The last housing of an 8 kg robot swings in a fork and carries the tool's reducer. 400 a year.

Datum: where hinge axis y and tool axis x cross; mm.

- Fork: faces at y ±40; rubber buffer, 65 across, at x −80, to be met just past ±130°.
- Hinge reducer, face at y −38.5: flange 88 × 8, body 70, depth 22, 12 M3 on a 79 circle. Its shaft bearing, 22 × 6, starts at y −19.5.
- Journal, face at y 38.5: spigot 27, four M4 on a 35 circle.
- Tool reducer, flange seat at x 83: body 62, 24 deep, eight M3 on a 70 circle; bearing 26 × 8 from x 30.
- Mitre gears, 25 across, in grease, fill both axes to 22.
- Gauges: 6 mm pin at x −41 from +y; 4 mm blade at the neck's front, 60° below +y.
- Hinge torque: 51 N m peak.

Two crossing bores suggest a tee: a barrel on the hinge axis and a neck on the tool axis. Every gram here loads the joints behind it, so it is aluminium A356, sand cast and then machined from four sides.

The barrel is 98 mm across and 77 mm wide, 1.5 mm clear of each fork face. It leaves 4.7 mm of wall round the hinge reducer's flange. The neck is 78 mm, which gives 8 mm round the 62 mm body and room for the M3 threads.

The barrel's 49 mm radius passes the buffer freely. The neck does not: its side meets the buffer's rim at 180° − 22° − 27° = 131°, so the neck itself is the end stop.

A boss inside the hinge reducer's bore holds the shaft bearing. Two M10 × 1 holes at the back fill and vent the grease. A reamed hole and a notch in a small lug take the gauges.

The part in CadQuery (millimetres):

```python
"""Swivel head."""

import math
import cadquery as cq

PITCH = {3: 0.5, 4: 0.7, 5: 0.8, 6: 1, 8: 1.25, 10: 1.5, 12: 1.75, 18: 1.5}
TAP_DRILL = {3: 2.5, 4: 3.3, 5: 4.2, 6: 5, 8: 6.8, 10: 8.5, 12: 10.2, 18: 16.5}
LEAD_IN = 0.5
REAM_SPARE = 0.52
SEAT_PLAY = 0.02


def facing(side, x=0.0, y=0.0, z=0.0):
    """The plane through a point that looks toward one side, such as "-Y"."""
    normal = tuple((side[1] == a) * (1 if side[0] == "+" else -1) for a in "XYZ")
    return cq.Plane((x, y, z), (0, 1, 0) if side[1] == "X" else (1, 0, 0), normal)


def shifted(plane, x=0, y=0, z=0):
    return cq.Plane(plane.toWorldCoords((x, y, z)), plane.xDir, plane.zDir)


def polar(r, degrees):
    return r * math.cos(math.radians(degrees)), r * math.sin(math.radians(degrees))


def round_of(count, r):
    return [polar(r, 360 * (k + 0.5) / count) for k in range(count)]


def tapped(plane, at, m, thread):
    return plane, at, m, thread + 2.5 * PITCH[m], thread


ZERO_PIN, NOTCH_W, NOTCH_DEPTH, NOTCH_LENGTH = 6, 4, 3, 9
GEAR_5 = dict(od=88, body=70, width=22, flange=8, proud=1.5)
GEAR_6 = dict(od=78, body=62, width=30, flange=6, proud=2)
CHEEK_IN = 40
RACE_D = 22
RACE_W = 6
JOURNAL_SPIGOT = 27
HEAD_R, HEAD_HALF, NECK_R, NECK_END = 49, CHEEK_IN - GEAR_5["proud"], 39, 83
A5_FACE, A6_FACE = facing("-Y", y=-HEAD_HALF), facing("+X", NECK_END)
JOURNAL_FACE = facing("+Y", y=HEAD_HALF)
A5_DEPTH, A6_DEPTH = GEAR_5["width"] - 3, GEAR_6["width"] - GEAR_6["flange"] + 1
A5_SEAT = (A5_FACE, [(GEAR_5["od"] + 0.5, GEAR_5["flange"]), (GEAR_5["body"], A5_DEPTH)])
A6_SEAT = (A6_FACE, [(GEAR_6["body"], A6_DEPTH)])
NECK_RACE_D = 26
NECK_SEAT = (shifted(A6_FACE, z=-A6_DEPTH), [(NECK_RACE_D + SEAT_PLAY, NECK_END - A6_DEPTH - 3)])
INNER_SEAT, INNER_BOSS = (shifted(A5_FACE, z=-A5_DEPTH), [(RACE_D + SEAT_PLAY, RACE_W + 1)]), 36
JOURNAL_SEAT = (JOURNAL_FACE, [(JOURNAL_SPIGOT, 52)])
JOURNAL_TAPS = tapped(JOURNAL_FACE, round_of(4, 17.5), 4, 10.5)
A5_CASE_TAPS = tapped(shifted(A5_FACE, z=-GEAR_5["flange"]), round_of(12, 39.5), 3, 8)
A6_CASE_TAPS = tapped(A6_FACE, round_of(8, 35), 3, 8)
GREASE_HOLES = (facing("-X", 4 - HEAD_R), [(0, -9), (0, 9)], 10, 38, 12, (16.5, 5), 1)  # filler and vent, M10 x 1
A5_ZERO = (JOURNAL_FACE, [(-41, 0)], ZERO_PIN, 12)  # for the gauge pin
HEAD_LUG = -60
NOTCH_FACE, NOTCH_TOP = A6_FACE.rotated((0, 0, HEAD_LUG)), NECK_R + 2.5


def turn(profile, plane=cq.Plane.XY()):
    """Revolves (radius, height) points about the plane's normal."""
    section = cq.Plane(plane.origin, plane.xDir, -plane.yDir)
    return cq.Workplane(section).polyline(profile).close().revolve(360, (0, 0, 0), (0, 1, 0))


def rod(d, start, end, plane, bore=0):
    return turn([(bore / 2, start), (d / 2, start), (d / 2, end), (bore / 2, end)], plane)


def bore(plane, steps):
    mouth = steps[0][0] / 2
    profile, top = [(0, 0), (mouth + LEAD_IN, 0)], LEAD_IN
    for d, depth in steps:
        profile += [(d / 2, -top), (d / 2, -depth)]
        top = depth
    return turn(profile + [(0, -top)], plane)


def at_places(plane, at, profile):
    hole = turn(profile).val()
    return cq.Workplane(plane).pushPoints(at).eachpoint(lambda loc: hole.moved(loc), True)


def drill(plane, at, d, depth, tap, sink=None, fine=0):
    """Tapped holes, with the drill's point below the thread."""
    core = (d - fine if fine else TAP_DRILL[d]) / 2
    profile = [(0, sink[1]), (sink[0] / 2, sink[1]), (sink[0] / 2, 0), (d / 2, 0)] if sink else [(0, 0), (d / 2, 0)]
    profile += [(d / 2, -tap), (core, -tap), (core, -depth), (0, -depth - 0.6 * core)]
    return at_places(plane, at, profile)


def ream(plane, at, d, depth):
    """Blind reamed holes; the drill before the reamer goes a little deeper."""
    pilot = d / 2 - 0.1
    return at_places(plane, at, [(0, 0), (d / 2, 0), (d / 2, -depth), (pilot, -depth), (pilot, -depth - REAM_SPARE), (0, -depth - REAM_SPARE - 0.6 * pilot)])


def notch(face, r):
    floor = shifted(face, r - NOTCH_DEPTH + 6, 0, -NOTCH_LENGTH)
    oblong = cq.Sketch().rect(12, NOTCH_W).vertices().fillet(1.6)
    return cq.Workplane(floor).placeSketch(oblong).extrude(NOTCH_LENGTH)


def head_skin():
    barrel = rod(2 * HEAD_R, -HEAD_HALF, HEAD_HALF, cq.Plane((0, 0, 0), (-1, 0, 0), (0, 1, 0)))
    neck = turn([(0, 0), (NECK_R - 2, 0), (NECK_R - 2, 54), (NECK_R, 60), (NECK_R, NECK_END), (0, NECK_END)], facing("+X"))
    lug = turn([(0, 0), (8, 0), (8, -NOTCH_LENGTH), (4, -NOTCH_LENGTH - 4), (0, -NOTCH_LENGTH - 4)], shifted(NOTCH_FACE, NOTCH_TOP - 8))
    return barrel.union(neck).union(lug)


head = head_skin()
for seat in (A5_SEAT, INNER_SEAT, JOURNAL_SEAT, A6_SEAT, NECK_SEAT):
    head = head.cut(bore(*seat))
head = head.cut(rod(GEAR_5["body"], 0, -GEAR_5["width"] - 1, A5_FACE, bore=INNER_BOSS))
head = head.cut(notch(NOTCH_FACE, NOTCH_TOP))
for holes in (A5_CASE_TAPS, JOURNAL_TAPS, A6_CASE_TAPS, GREASE_HOLES):
    head = head.cut(drill(*holes))
head = head.cut(ream(*A5_ZERO))

result = head
```
